- Closes the top of a lifting column on a laboratory bench, where water is spilt and surfaces are wiped with alcohol.
- Datum: column axis and the head plate's top face, on which the part lies; y to the rear.
- Head plate: 114.4 mm wide, from y −41.5 to 57.5 mm. It has an open 22 mm bearing bore in the middle and M4 threads, 10 mm deep, at y ±30.
- Guide rods: at x ±40 mm, with M4 threads in their ends. Their screws pass down through this part and the head plate.
- Sheet-steel skin: 118 mm square outside, ending 0.4 mm below the datum face.
- Bellows bar: hangs from this part at y −50.5 mm by two M3 screws, 30 mm apart, that reach 4.5 mm up into it.
- Load: up to 900 N on each rod screw if the lift hits its upper stop.
- One per machine, 100 machines a year.

The cap has to shed spills, hold the bellows out in front of the head plate and take the rods' screw heads. An 8 mm plate of 6061, milled and black anodised against wiping, does the last two. For the first, its four screw holes and the gap over the skin are sealed with neutral silicone at assembly.

- **Outline:** 120 mm square. It overhangs the skin by 1 mm all round. That is too little to keep drips out of the 0.4 mm gap below it: a drop hanging from the edge is several millimetres wide, touches the skin and is drawn in. So once the skin is on, a bead of neutral silicone closes the gap from outside, in the corner under the overhang. Across the skin's front slot it follows the top edge of the bellows bar. It is cut when the skin comes off, and laid anew when the skin is back.
- **Bellows threads:** M3, 5.5 mm deep, 9 mm in front of the head plate's edge. Their core holes end 1.5 mm below the top, which stays closed there.
- **Screw holes:** four for M4, two over the rods and two into the head plate. Counterbores 4.5 mm deep sink the 4 mm heads and leave 3.5 mm under them. A 900 N pull shears this web with 900/(π × 7 × 3.5) = 11.7 N/mm², far below what the alloy bears. But the holes go right through, and in open counterbores spills would stand and seep past the heads to the rods. So after tightening, the heads are wiped free of oil and each counterbore is filled flush with neutral silicone, which lies 0.5 mm thick over the head. It is picked out of the socket before a screw is undone.
- **Middle:** left solid, which covers the bearing's bore.

The part in build123d (millimetres):

```python
"""Column cap."""

from build123d import *

PITCH = {3: 0.5, 4: 0.7, 5: 0.8, 6: 1, 8: 1.25}
TAP_DRILL = {3: 2.5, 4: 3.3, 5: 4.2, 6: 5, 8: 6.8}
CLEARANCE = {3: 3.4, 4: 4.5, 5: 5.5, 6: 6.6, 8: 9}
COUNTERBORE = {3: (6.5, 4.5), 4: (7.5, 4.5), 5: (9.5, 5.5), 6: (11, 6.5), 8: (15, 8.5)}
CAP_W, CAP_T, CAP_SCREW_SPAN, ROD_SPAN = 120, 8, 60, 80
CAP_TAP = 5.5  # blind threads for the upper bellows
RODS = [(-ROD_SPAN / 2, 0), (ROD_SPAN / 2, 0)]
CAP_SCREWS = [(0, -CAP_SCREW_SPAN / 2), (0, CAP_SCREW_SPAN / 2)]
BELLOWS_SCREW_SPAN = 30
BELLOWS_Y = -50.5
BELLOWS_SCREWS = [(i * BELLOWS_SCREW_SPAN / 2, BELLOWS_Y) for i in (-1, 1)]
UP = (0, 0, 1)
DOWN = (0, 0, -1)
UNDER = (Align.CENTER, Align.CENTER, Align.MAX)


def facing(way, *points):
    """Places on a face that looks that way."""
    return [Plane(point, (0, 1, 0) if way[0] else (1, 0, 0), way).location for point in points]


def level(z, points, way=UP):
    """Places of a plan pattern at one height."""
    return facing(way, *[(x, y, z) for x, y in points])


def drill(places, diameter, depth):
    with Locations(*places):
        Cylinder(diameter / 2, depth, align=UNDER, mode=Mode.SUBTRACT)


def tap_blind(places, size, depth):
    """A thread, with its core hole two pitches deeper."""
    drill(places, TAP_DRILL[size], depth + 2 * PITCH[size])
    drill(places, size, depth)


def counterbore(places, size, depth):
    drill(places, CLEARANCE[size], depth)
    drill(places, *COUNTERBORE[size])


with BuildPart() as cap:
    with BuildSketch():
        RectangleRounded(CAP_W, CAP_W, 1)
    extrude(amount=CAP_T)
    counterbore(level(CAP_T, RODS + CAP_SCREWS), 4, CAP_T)  # filled flush with neutral silicone over the tightened screws
    tap_blind(level(0, BELLOWS_SCREWS, DOWN), 3, CAP_TAP)

result = cap.part
```
